Inside a laser instrument, dusty cooling air passes between the case floor and the optical bench above it, and must never reach the optics. Design what guides and contains it. Positions are (x, y) in mm from the bench's centre.

- Floor and bench are 15 mm apart; the bench measures 260 × 280 and floats on soft mounts.
- Air enters through a 76 mm fan opening at (82, 70), must pass a heat sink spanning x −84 to 26 and y 32 to 108, and leaves through slots spanning x 52 to 112 and y −103 to 13.
- The floor has windows within x ±120, for y from −110 to 20 and from 30 to 110. Whatever stands on the floor needs solid metal under it.
- Keep clear of four 15 mm mounts at (±118, ±130) and a cable hole at (70, 130).
- Flow 4 l/s; the fan gives 80 Pa at most.
- Two a year.

Inlet and outlet lie side by side at the same end, so the air has to go down one lane and come back by the other. One piece of soft foam does it: a closed frame, 260 × 240 mm outside, with a tongue between the lanes. All walls are 10 mm wide and stand on the metal round the floor's windows. The frame passes the mounts with 2.5 mm to spare.

The tongue stops 40 mm short of the far wall, 4 mm before the heat sink's end, and the air turns there. Through 40 × 15 mm, 4 l/s moves at 6.7 m/s, a dynamic pressure of about 27 Pa, which the fan can spare.

The foam is 20 mm high and squeezed to 15. A quarter of squeeze closes the joint while the bench still floats. A laser cuts the outline from sheet without a die, and in one piece there are no corner joints to leak.

CAD program (build123d, mm):

```python
"""Duct seal."""

from functools import cache
from build123d import *

DUCT_SIZE, DUCT_WALL, DUCT_FOAM, DUCT_TURN = (260, 240), 10, 20, 40  # the cooling air's way under the bench
FAN_AT = (82, 70)
FAN_W = 80
DUCT_X, DUCT_Y = (size / 2 - DUCT_WALL for size in DUCT_SIZE)  # inside the seal
DIVIDER_Y = FAN_AT[1] - FAN_W / 2 - DUCT_WALL / 2


@cache
def make_duct_seal():  # soft foam, squeezed by a quarter
    with BuildPart() as seal:
        with BuildSketch():
            RectangleRounded(*DUCT_SIZE, DUCT_WALL)
            RectangleRounded(2 * DUCT_X, 2 * DUCT_Y, 3, mode=Mode.SUBTRACT)
            with Locations((DUCT_TURN / 2, DIVIDER_Y)):
                Rectangle(2 * DUCT_X - DUCT_TURN, DUCT_WALL)
        extrude(amount=DUCT_FOAM)
    return seal.part


result = make_duct_seal()
```
